- Covers four brake-release buttons on a robot, so that nobody presses one by accident and dirt stays out. In an emergency it must come off at once, by a gloved hand and without tools.
- The buttons lie in 17 mm openings at x = ±12 and ±36 in a flat guard, 146 × 50 with round ends. Datum: the guard's centre.
- The guard is held by two M4 socket screws at x = ±61. Their heads stand on its face, 7 across and 4 high.
- Dusty hall, hosed down, some oil.
- 600 a year; it gets lost, so spares will be wanted.

The two screw heads are already there, so the cover can button onto them and needs no fastener of its own. Its holes are 6.4 mm for heads of 7, and the rubber stretches by about 9% to grip them.

I cut it from 4 mm NBR sheet, which resists oil. That is as thick as the heads are high, so they end flush and nothing catches. It spans the whole guard, 146 × 50, and closes all four openings.

For a gloved hand, a tab 100 mm long stands 6.5 mm past the guard on each long side. Either one peels the cover off. The shape is flat, with two holes, so one stroke of a steel-rule die makes it, and spares are easy to supply.

The part in CadQuery (millimetres):

```python
"""Button cover."""

import cadquery as cq

CAP_HEAD = {3: (5.5, 2.5), 4: (7, 3), 5: (8.5, 4), 6: (10, 5), 8: (13, 6), 10: (16, 8), 12: (18, 10), 16: (24, 14)}  # ISO 4762: head, key
GUARD = (146, 50, 5)
GUARD_SCREWS = [(-61, 0), (61, 0)]
BUTTON_COVER_T, BUTTON_TABS = 4, (100, 63)  # a rubber cover, pulled off the screw heads by its tabs

BUTTON_TAB = cq.Workplane("XY").rect(*BUTTON_TABS).extrude(BUTTON_COVER_T).edges("|Z").fillet(3)
BUTTON_COVER = (
    cq.Workplane("XY")
    .rect(GUARD[0], GUARD[1])
    .extrude(BUTTON_COVER_T)
    .edges("|Z")
    .fillet(21)
    .union(BUTTON_TAB)
)

# the inner corners between the tabs and the cover
BUTTON_COVER = (
    BUTTON_COVER.edges("|Z")
    .filter(
        lambda e: abs(abs(e.Center().x) - BUTTON_TABS[0] / 2) < 0.01
        and abs(abs(e.Center().y) - GUARD[1] / 2) < 0.01
    )
    .fillet(1)
)

result = (
    BUTTON_COVER.faces(">Z")
    .workplane(origin=(0, 0, BUTTON_COVER_T))
    .pushPoints(GUARD_SCREWS)
    .hole(CAP_HEAD[4][0] - 0.6)
)
```
